- This disc lies on the outer face of a robot arm's hub, under the heads of the screws that hold the arm to its reducer, and covers the hub's bore.
- Datum: centre of the hub's outer face, which is 96 mm across.
- Hub bore: Ø44 for the first 4 mm, then Ø42.
- Screws: eight M6 × 90 cap screws on Ø63, heads 10 mm across. They cross 77 mm of hub, and the reducer's threads are 11 mm deep.
- The joint passes 180 N·m by friction alone, reversing at every pick.
- In plain view on the machine; wiped daily.
- 900 a year.

The screws must clamp hard enough for friction to carry 180 N·m. At 10 kN each, eight screws on a 31.5 mm radius hold 8 × 10,000 × 0.15 × 0.0315 = 378 N·m, about twice the need. Under a 10 mm head that presses with some 226 MPa, which 6061-T6 bears.

The disc is Ø80 × 10. Counterbores, 11 mm wide and 6 mm deep, sink the heads level with the face and leave 4 mm under them. A 90 mm screw then reaches 90 − 4 − 77 = 9 mm into the 11 mm threads. Outside the counterbores 3 mm of rim remains.

A spigot, 43.94 mm across and 3 mm long, centres the disc in the hub's bore, so the eight holes line up. The middle is solid, so the disc covers the bore: nothing has to pass through, and even a Ø12 eye would let wiping wet the bore. The disc is turned from bar and drilled, then gold-anodised for wiping; the outer edge has a 1 mm chamfer.

The model, in CadQuery:

```python
"""Hub disc."""

import cadquery as cq

CLEARANCE = {3: 3.4, 4: 4.5, 5: 5.5, 6: 6.6, 8: 9, 10: 11}
LEAD_IN = 0.5
SHOULDER_GEAR = dict(circle=63, screw=6, screws=8)
DISC_D, DISC_T, DISC_SPIGOT, DISC_SINK = 80, 10, (44, 3), (11, 6)

DISC_SPIGOT_R = DISC_SPIGOT[0] / 2 - 0.03
DISC_SECTION = [(0, -DISC_SPIGOT[1]), (DISC_SPIGOT_R - LEAD_IN, -DISC_SPIGOT[1]), (DISC_SPIGOT_R, LEAD_IN - DISC_SPIGOT[1]), (DISC_SPIGOT_R, 0),
                (DISC_D / 2, 0), (DISC_D / 2, DISC_T - 1), (DISC_D / 2 - 1, DISC_T), (0, DISC_T)]

disc = (
    cq.Workplane("XZ")
    .polyline(DISC_SECTION)
    .close()
    .revolve(360, (0, 0, 0), (0, 1, 0))
    .faces(">Z")
    .workplane(origin=(0, 0, DISC_T))
    .polarArray(SHOULDER_GEAR["circle"] / 2, 22.5, 360, SHOULDER_GEAR["screws"])
    .cboreHole(CLEARANCE[SHOULDER_GEAR["screw"]], *DISC_SINK)
)

result = disc
```
